This part hangs a plastic gearmotor under the deck of a small robot car. Datum: the middle of the face that touches the deck.

Requirements:
- Deck above: 3 mm acrylic with two 3.4 mm holes, 8 mm apart along the car. M3 x 8 screws come from the top.
- Gearmotor beside it: flat-sided case with two 3.1 mm through-holes, one above the other, 17.6 mm apart and centred 12 mm below the deck.
- Load: 4.9 N upward at the wheel, 46.5 mm to the side.
- At least 15 mm must stay free above the floor, which lies 42 mm below the deck.
- Drives are changed often, so the deck screws are undone many times.
- 12,000 a year, with no tooling budget.

Repeated screwing calls for metal threads, and the lack of a tooling budget for a plain bar: 14 x 5 mm aluminium, sawn, faced on top to 24 mm, drilled and tapped.

The 5 mm thickness leaves 1 mm of metal on each side of an M3 thread. The screws reach 5 mm below the deck, so I tap 6.5 mm deep. The upper cross hole's centre lies only 3.2 mm under the top face, between the two threads; at 8 mm pitch 0.9 mm remains on either side of it. The lower cross hole is 20.8 mm down, and a length of 24 mm leaves 1.6 mm under it and 18 mm to the floor.

The wheel load bends the bar with 4.9 x 46.5 = 228 N mm. At the section weakened by cross hole and threads that is about 6 MPa, so the holes set the size and strength does not. The cross holes are 3.2 mm, for M3 screws.

The part in FreeCAD (millimetres):

```python
"""Motor bracket."""

import FreeCAD as App
import Part
from FreeCAD import Vector

M3 = 3
M3_CLEAR = 3.2
TAP_DRILL = 2.5
TAP_RUNOUT = 1.5
DECK_UNDER = 42
WHEEL_R = 30
BRACKET_PITCH = 8
BRACKET_L, BRACKET_T, BRACKET_H, BRACKET_THREAD = 14, 5, 24, 6.5
FIX_PITCH = 17.6


def make_bracket():
    """Its top face lies against the deck"""
    bracket = Part.makeBox(BRACKET_L, BRACKET_T, BRACKET_H,
                           Vector(-BRACKET_L / 2, -BRACKET_T / 2, -BRACKET_H))
    holes = []
    for side in (-1, 1):
        z = WHEEL_R - DECK_UNDER + side * FIX_PITCH / 2
        holes.append(Part.makeCylinder(M3_CLEAR / 2, BRACKET_T + 2,
                                       Vector(0, -BRACKET_T / 2 - 1, z), Vector(0, 1, 0)))
    bracket = bracket.cut(holes)
    down = Vector(0, 0, -1)
    for side in (-1, 1):
        top = Vector(side * BRACKET_PITCH / 2, 0, 0)
        bracket = bracket.cut(Part.makeCylinder(M3 / 2, BRACKET_THREAD, top, down))
        bracket = bracket.cut(Part.makeCylinder(TAP_DRILL / 2, BRACKET_THREAD + TAP_RUNOUT, top, down))
    return bracket


result = make_bracket()
Part.show(result)
```
